- Stops a pivot pin from turning or creeping out of a log grapple.
- Pin head: 34.94 mm diameter, 9.35 mm high above the plate that the pin passes through. The keeper becomes one with the pin, which is of alloy steel 42CrMo4 and gets a zinc finish too.
- An M8 screw thread waits in that plate, 35 mm from the pin's axis.
- Dry bushes can twist the pin with up to 760 N·m. Friction in the steel plates that carry the pin takes about half; up to 380 N·m are left.
- In the tightest place another steel plate sweeps past, 14.5 mm above the keeper's seat. The screw head and its washer take 6.9 mm of that.
- The pin is drawn out from this side for repair, with the keeper on it.
- Logs and mud rub over it.
- 3,000 a year.

At 35 mm from the axis, 380 N·m becomes 10.9 kN on the screw. In 6.35 mm plate that presses on the hole's edge with 10,900 / (8 × 6.35) = 215 MPa, which S355 bears. A thicker plate would soon touch the one sweeping past: 6.35 and 6.9 mm leave only 1.2 of the 14.5.

The plate is a teardrop, 28 mm in radius round the pin and 14 mm round the screw, with straight sides between. No corner sticks out for bark to catch. The 35.2 mm hole slips over the pin's head, which stands 3 mm proud, and a weld round that step joins the two. The pin's steel hardens and can crack beside a cold weld, so its head is first heated to about 250 °C and cools slowly afterwards. A 9 mm hole gives the M8 screw some play, so the weld need not be exact.

Laser cutting makes outline and both holes in one go. Tumbling takes off the burr. Zinc protects it, but goes on only after the weld, over keeper and pin together: welding through zinc gives off harmful fumes and leaves the seam porous and bare.

The model, in build123d:

```python
"""Keeper."""

from math import asin, atan2, cos, hypot, sin
from build123d import *

T6 = 6.35
M8_CLEAR = 9
KEEPER_R, KEEPER_TAIL_R, KEEPER_ARM, KEEPER_HOLE_D = 28, 14, 35, 35.2


def taut(circles, plane=Plane.XY):
    """An outline drawn taut round circles (x, y, radius), anticlockwise; radius 0 is a corner, a negative one a hollow."""
    spans = []
    for (ax, ay, ar), (bx, by, br) in zip(circles, circles[1:] + circles[:1]):
        way = atan2(by - ay, bx - ax) + asin((ar - br) / hypot(bx - ax, by - ay))
        out = Vector(sin(way), -cos(way))
        spans.append((Vector(ax, ay) + out * ar, Vector(bx, by) + out * br))
    with BuildSketch(plane) as outline:
        with BuildLine():
            for (start, end), (following, _) in zip(spans, spans[1:] + spans[:1]):
                Line(start, end)
                if (following - end).length > 1e-6:
                    TangentArc(end, following, tangent=end - start)
        make_face()
    return outline.sketch


def jaw_plate(outline, thickness, *holes):
    with BuildPart() as plate:
        extrude(outline, thickness, dir=(0, 0, 1))
        for centre, d in holes:
            with Locations(centre):
                Hole(d / 2)
    return plate.part


result = jaw_plate(taut([(0, 0, KEEPER_R), (KEEPER_ARM, 0, KEEPER_TAIL_R)]), T6, ((0, 0), KEEPER_HOLE_D), ((KEEPER_ARM, 0), M8_CLEAR))
```
